Air that slips past the edge of a vacuum's fine filter carries dust into the fan, and this part has to prevent that. The filter's frame measures 70 × 43.8 mm outside with a rim 3.5 mm wide; guides hold it 2.7 to 3.1 mm from a container wall with a 30 mm outlet port, toward which the air flows. Customers lift the filter straight up to clean it and slide it back down, its lower edge chamfered by 1.4 mm, while the seal stays behind; 50,000 a year are wanted.

The frame's rim fixes the outline: 70 × 43.8 mm outside and 3.5 mm wide, so the seal bears on the whole rim and covers none of the pleats. What is left to choose is the material and its thickness.

Foam 4 mm thick is squeezed by 0.9 to 1.3 mm, between 23 and 33%. That seals over the whole range of the gap, yet lets the filter slide down past it, with the chamfer leading the way. The airflow presses the filter against the seal as well. It is die-cut from adhesive sheet and stuck to the wall, so it can't be lost when the filter is washed.

The model, in build123d:

```python
"""Filter gasket. It lies round the outlet to the fan, and the filter's frame squeezes it by 30%."""

from build123d import *

DRAFT = 0.6
FILTER_W = 70
FILTER_H = 43.8
FILTER_RIM = 3.5


def rect(x0, x1, y0, y1, corner=0):
    with BuildSketch() as sketch:
        with Locations(((x0 + x1) / 2, (y0 + y1) / 2)):
            Rectangle(abs(x1 - x0), abs(y1 - y0))
        if corner:
            fillet(sketch.vertices(), corner)
    return sketch.sketch


def prisms(sketch, z0, z1, draft=DRAFT, on=Plane.XY):
    """Solids from the sketch at z0 to z1, narrowing toward z1 by the draft."""
    solids, way = [], Vector(0, 0, z1 - z0)
    for face in sketch.faces():
        solid = Solid.extrude(Pos(0, 0, z0) * face, way)
        if draft:
            solid = solid.draft([f for f in solid.faces() if abs(f.normal_at().Z) < 0.5], Plane((0, 0, z0), z_dir=way), draft)
        solids.append(on.location * solid)
    return solids


def pad(sketch, z0, z1, draft=DRAFT, on=Plane.XY):
    add(prisms(sketch, z0, z1, draft, on))


FILTER_GASKET_T = 4


def filter_rim(inset=0):
    return -FILTER_W / 2 + inset, FILTER_W / 2 - inset, inset, FILTER_H - inset


with BuildPart() as part:
    pad(rect(*filter_rim(), 2) - rect(*filter_rim(FILTER_RIM), 2), 0, FILTER_GASKET_T, 0)

result = part.part
```
